Two gear housings on a palletizing robot are closed by an oil cover each. This part seals the joint, and is replaced when the cover comes off at an overhaul.

- Cover: flat steel disc, 384 across and 10 thick.
- Housing: milled flat seat round a cast opening of 320 to 324, inside a recess 386 across.
- Eight M8 screws on radius 181, the first at 22.5°, pass through the joint; the cover's holes are 9.
- Gear oil on the inside, at up to 0.4 bar.
- It must go in either way up, without adhesive.
- 800 a year.

Oil at low pressure between two flat faces needs only a flat ring. NBR stands gear oil, and at 800 a year a steel-rule die cuts outline and holes in one stroke.

The sheet is 1 mm thick. Rubber keeps its volume: squeezed to 0.8, the ring's 28 mm of width would have to grow to 35, and there is only 1 mm of room outside and 2 mm inside. So the screws are tightened evenly to 10 N m and no further, with both faces dry. At some 6 kN each they press the ring with 16 bar, forty times the oil's pressure. That takes up milling marks, and friction keeps the rubber from spreading.

The outside follows the cover at 384, so the recess centres it. The bore is 328, at least 2 mm back from the cast opening, so no lip hangs into the oil. Between bore and screw holes a band of 12.5 mm seals; outside the holes 6.5 mm remains. The holes are 9, like the cover's. The ring is symmetrical, so it can't be fitted wrongly.

The model, in build123d:

```python
"""Cover gasket."""

import math
from typing import NamedTuple
from build123d import *

def polar(r, angle, centre=(0, 0)):
    return centre[0] + r * math.cos(math.radians(angle)), centre[1] + r * math.sin(math.radians(angle))


def circle_of(count, r, first=0, centre=(0, 0)):
    return [polar(r, first + 360 * k / count, centre) for k in range(count)]


CENTRE = (0, 0)
COVER_D = 384
COVER_BORE = 320
COVER_SCREWS = circle_of(8, 181, 22.5)


def remove(*solids):
    add(list(solids), mode=Mode.SUBTRACT)


def machine(*cuts):
    remove(*(solid for cut in cuts for solid in cut.solids()))


class Plate(NamedTuple):
    """A flat piece on z = 0: its outline, the holes (places, diameter) that are cut with it, and those drilled afterwards."""

    shape: Face
    thickness: float
    holes: tuple = ()
    drilled: tuple = ()

    def blank(self):
        with BuildSketch() as sketch:
            add(self.shape)
            for at, d in self.holes:
                with Locations(*at):
                    Circle(d / 2, mode=Mode.SUBTRACT)
        return sketch.sketch.face()


def disc(d):
    return Face(Wire.make_circle(d / 2))


COVER_GASKET = Plate(disc(COVER_D), 1, ((COVER_SCREWS, 9), ([CENTRE], COVER_BORE + 8)))
sizes = COVER_GASKET

with BuildPart() as part:
    extrude(sizes.blank(), sizes.thickness, dir=(0, 0, 1))
    if sizes.drilled:
        machine(*sizes.drilled)

result = part.part
```
